Design the lid of the low steel guard that runs ahead of a driverless truck. With x from the centreline, y zero at the truck's front and negative ahead of it, and z from the floor:

- The guard's upright band is 5 mm thick and ends at z 117. Its outer face lies at x ±240 and y −164, with corners of 145 mm radius.
- A steel back bar fills y −15 to 0.
- A laser scanner hangs above. Its round window, 100 across, is centred at y −52 and reaches down to z 130. It looks out level at z 145, so nothing may stand higher than z 128.
- Dust and wrapping film must not pile up under that window.
- Somebody will step on it: allow 1 kN.

The guard meets people's shoes and ankles. Indoor use, 200 a year.

A flat plate does this job: 8 mm S235, laser-cut and welded to the band and the back bar. Its top is at z 125, which leaves 5 mm under the scanner's window and 20 below the scan plane.

The outline follows the band's outer face, including the 145 mm corners. Because shoes and ankles meet it, the upper outer edge is rounded to 5 mm on the mill. The rear edge stays square for its weld.

Under the window I cut a notch 120 mm wide, open to the rear and reaching to y −110. It is wider than the window and reaches past its front, so dirt falls to the floor instead of building up under the optics. Only the back bar stays beneath the window's rear edge.

The notch leaves a strip that overhangs the band by 49 mm. A 1 kN foot on its edge, spread over 100 mm, gives 49,000 / 1,067 = 46 MPa.

The part in CadQuery (millimetres):

```python
"""Guard top."""

import cadquery as cq

GUARD_X = 240
GUARD_Y = -164
GUARD_R = 145
GUARD_TOP = 125
GUARD_LID_T = 8
GUARD_BACK_T = 15
GUARD_EDGE_R = 5
GUARD_NOTCH_X, GUARD_NOTCH_Y, GUARD_NOTCH_R = 60, -110, 5  # under the scanner: dirt falls through it

notch = (
    cq.Workplane("XY", origin=(0, GUARD_NOTCH_Y, GUARD_TOP - GUARD_LID_T))
    .box(2 * GUARD_NOTCH_X, -GUARD_NOTCH_Y, GUARD_LID_T, centered=(True, False, False))
    .edges("|Z and <Y")
    .fillet(GUARD_NOTCH_R)
)

top = (
    cq.Workplane("XY", origin=(0, GUARD_Y, GUARD_TOP - GUARD_LID_T))
    .box(2 * GUARD_X, -GUARD_BACK_T - GUARD_Y, GUARD_LID_T, centered=(True, False, False))
    .edges("|Z and <Y")
    .fillet(GUARD_R)
    .faces(">Z")
    .edges("not >Y")
    .fillet(GUARD_EDGE_R)
    .cut(notch)
)

result = top
```
